Each motor has 18 stator slots, so 27,000 of these are used a year to keep the winding off the steel. A slot is 127 mm long. Measured from the motor's axis, it widens from 4.86 mm at a radius of 27.6 mm to 9.58 mm at its floor, radius 41 mm, where the corners are R2. The wires are laid in through the narrow end, which a separate U-shaped wedge then closes; its legs reach in to a radius of 31.1 mm, inside this part. Beyond each end of the slot the coils start to bend 3 mm from the steel. The winding runs from a 230 V amplifier, may reach 150 °C, and is potted in epoxy afterwards.

It must insulate at 150 °C while taking as little room from the copper as possible. I use polyester laminate of class F, good for 155 °C, 0.25 mm thick. Sheet of that kind is cut on a steel-rule die and folded hot over a form, so the tool is cheap.

The folded shape follows the slot's sides, floor and corners and stays open toward the bore for the wires. Its legs stop at a radius of 27.7 mm, just inside the slot's end. The wedge's legs therefore overlap them by 31.1 − 27.7 = 3.4 mm, and that is the path a leak would have to creep from wire to steel at the slot's narrow end.

The length is 132 mm. It stands out 2.5 mm at each end, which guards the slot's sharp edge and stops 0.5 mm short of where the coils bend. A leak's shortest path lies here, round the liner's end and back to the steel: 0.25 + 2.5 = 2.75 mm, not 3.4 mm.

The part in FreeCAD (millimetres):

```python
"""Slot liner."""

import math
import FreeCAD as App
import Part
from FreeCAD import Vector

LAMINATIONS = 254
LAMINATION_T = 0.5
STACK_L = LAMINATIONS * LAMINATION_T
SLOTS = 18
TOOTH_W = 4.8
SLOT_TOP = 27.6
SLOT_FLOOR = 41
SLOT_R = 2
SLOT_ANGLE = 360 / SLOTS
FILM_T = 0.25
OVERHANG = 2.5
LINER_TOP = SLOT_TOP + 0.1


def lean(length, degrees):
    return length * math.tan(math.radians(degrees))


def flank(reach, inset=0):
    """Half a slot's width at that reach from the axis; the teeth between the slots have parallel sides."""
    return lean(reach, SLOT_ANGLE / 2) - (TOOTH_W / 2 + inset) / math.cos(math.radians(SLOT_ANGLE / 2))


def slot_section(top, inset=0):
    floor = SLOT_FLOOR - inset
    r = SLOT_R - inset
    # centre of the corner radius, r away from both the floor and the flank
    x = floor - r
    y = flank(x, inset + r)
    turn = 90 + SLOT_ANGLE / 2

    def corner(side, degrees):
        a = math.radians(degrees)
        return Vector(x + r * math.cos(a), side * (y + r * math.sin(a)), 0)

    low = Vector(top, -flank(top, inset), 0)
    high = Vector(top, flank(top, inset), 0)
    edges = [
        Part.LineSegment(low, corner(-1, turn)),
        Part.Arc(corner(-1, turn), corner(-1, turn / 2), corner(-1, 0)),
        Part.LineSegment(corner(-1, 0), corner(1, 0)),
        Part.Arc(corner(1, 0), corner(1, turn / 2), corner(1, turn)),
        Part.LineSegment(corner(1, turn), high),
        Part.LineSegment(high, low),
    ]
    return Part.Face(Part.Wire([e.toShape() for e in edges]))


LINER_L = STACK_L + 2 * OVERHANG

outside, inside = slot_section(LINER_TOP), slot_section(SLOT_TOP, FILM_T)
along = Vector(0, 0, LINER_L)
liner = outside.extrude(along).cut(inside.extrude(along))

result = liner
Part.show(result)
```
